- Rearmost cross member of a small robot's welded load bed. It also protects the leads that run from the left equipment box to the right one.
- Datum: middle of the member.
- Boxes: steel, inner walls at 298 to each side, each with a lead hole bushed to 8 mm, 3 mm forward of the member's centreline.
- Feet: welded beneath, bolted to the hull at 266 to each side. Their top is 20 below the deck's underside.
- Deck: lies on top, held by three M6 screws from above, at 0 and 180 to each side. There is no access from below.
- A hoop of 25 mm tube is welded on top, legs at 282 to each side.
- Three leads, up to 3.5 thick.
- Worst load: 1,500 N spread between the feet.
- 300 a year, outdoors.

A closed tube is both beam and conduit. Rectangular S235 tube, 30 x 20 x 1.5, is laid flat: 20 mm fills the height between feet and deck, and the wide side gives the deck a seat. It is sawn square to 596 mm, so both ends close against the boxes and are welded there.

The load gives 1,500 x 532 / 8 = 100 N m at mid-span. The middle screw hole sits exactly there, and the section it leaves sees about 150 MPa, against a yield of 235.

The deck screws need threads that can be set from above. Three 9 mm holes, drilled in a jig through the upper wall only, take M6 rivet nuts.

Each nut reaches 14 mm down from the tube's top and nearly blocks its height. The inside is 27 mm wide, though. A nut, once set, bulges to about 13 mm under the wall, so about 7 mm stays free on either side of it, enough for the leads to pass one above another.

The model, in build123d:

```python
"""Rear tube. Also the conduit from the left equipment box to the right.

Drawn along Z from its left end, with X forward and Y up; the datum, its middle, is at z = 298.
"""

from build123d import *

RIVET_NUT_D = {5: 7, 6: 9}
TUBE_D = 25
TUBE_WALL = 1.2
BEARER_WALL = 1.5
BAR = (30, 20)  # rectangular tube: width and height
COPE_D = TUBE_D + 0.2
RAIL_END_Y = 298
DECK_SCREW_Y = (-180, 0, 180)


def coped_bar(length, ends, wall=TUBE_WALL, size=BAR):
    """Rectangular tube along Z from 0 to length; at each z of ends a round tube crosses along X."""
    with BuildPart() as bar:
        with BuildSketch():
            RectangleRounded(*size, 2 * wall)
            RectangleRounded(size[0] - 2 * wall, size[1] - 2 * wall, wall, mode=Mode.SUBTRACT)
        extrude(amount=length)
        for z in ends:
            with Locations((0, 0, z)):
                Cylinder(COPE_D / 2, 2 * size[0], rotation=(0, 90, 0), mode=Mode.SUBTRACT)
    return bar.part


REAR_L = 2 * RAIL_END_Y
length = REAR_L
ends = ()

with BuildPart() as tube:
    add(coped_bar(length, ends, BEARER_WALL))
    with Locations([Location((0, BAR[1] / 2, length / 2 + y), (-90, 0, 0)) for y in DECK_SCREW_Y]):
        Hole(RIVET_NUT_D[6] / 2, 2 * BEARER_WALL)

result = tube.part
```
